A pipe crawler's camera plugs onto a brass socket, and this part pulls it tight and lets it come off for service. Take the socket's front end as zero, forward positive.

The socket has an M38 × 1 male thread from -9 to 0 and a 44 mm shoulder at -11. The camera's spindle has a flange 35 mm across from 0 to 4, which must be clamped against the socket's end. Ahead of it the spindle is 28 mm across. A camera housing 66 mm across turns on the spindle and starts at 8.5. A pin between socket and spindle takes the twist.

The camera weighs 1.5 kg, with its centre about 70 mm ahead. The joint sits in sewage and grit and is undone with an open spanner from the side. Stay within 60 mm diameter. We need 240 a year.

The joint is round and threaded, so the part is a turned ring. Stainless 303 stands the sewage, and against the brass thread it doesn't gall as it would on stainless.

A lip 3 mm thick with a 29 mm bore reaches behind the 35 mm flange and clears the 28 mm neck by 0.5 mm all round. The thread runs the full length of the socket's. The rear end stops 1.5 mm short of the socket's shoulder, so the lip clamps before the ring can bottom. The front end stays 1.5 mm clear of the turning housing.

The camera's weight puts only 1.5 × 9.81 × 0.07 = 1.0 N m on the joint, so handling sets the size, not stress. The ring is 45 mm across, with six flats of 41 mm along its front 14 mm, for an open spanner. Between the ring's round rear part and the housing its jaw has 15.5 mm, and a common 41 mm spanner is about 13 mm thick. Flats of 10 mm would leave the jaw 11.5 mm, and only a slim spanner would get in. The front edge has a 1.5 mm chamfer.

The model, in FreeCAD:

```python
"""Locking ring. Its z points forward, from 14 mm behind the socket's front end."""

import math
import FreeCAD as App
import Part
from FreeCAD import Vector

Z = Vector(0, 0, 1)


def turned(*corners):
    """Revolves (radius, z) corners about z."""
    points = [Vector(r, 0, z) for r, z in corners]
    face = Part.Face(Part.makePolygon(points + points[:1]))
    return face.revolve(Vector(0, 0, 0), Z, 360)


def spanner_flats(piece, size, span):
    """Cuts six flats on a round piece; a corner lies on y."""
    start, height = span[0], span[1] - span[0]
    radius = size / 2 / math.cos(math.radians(30))
    angles = [math.radians(30 + 60 * i) for i in range(6)]
    points = [Vector(radius * math.cos(a), radius * math.sin(a), start) for a in angles]
    hexagon = Part.Face(Part.makePolygon(points + points[:1])).extrude(Z * height)
    around = Part.makeCylinder(size, height, Vector(0, 0, start))
    return piece.cut(around.cut(hexagon))


def make_locking_ring():
    ring = turned(
        (19, 4.5), (22.5 - 0.6, 4.5), (22.5, 4.5 + 0.6),  # 0.6 chamfer
        (22.5, 21 - 1.5), (22.5 - 1.5, 21),  # 1.5 chamfer
        (14.5, 21), (14.5, 18), (19.2, 18), (19.2, 14.5), (19, 14.5),
    )
    return spanner_flats(ring, 41, (7, 21))  # for a common open spanner, 13 thick, from the side, behind the camera housing


result = make_locking_ring()
Part.show(result)
```
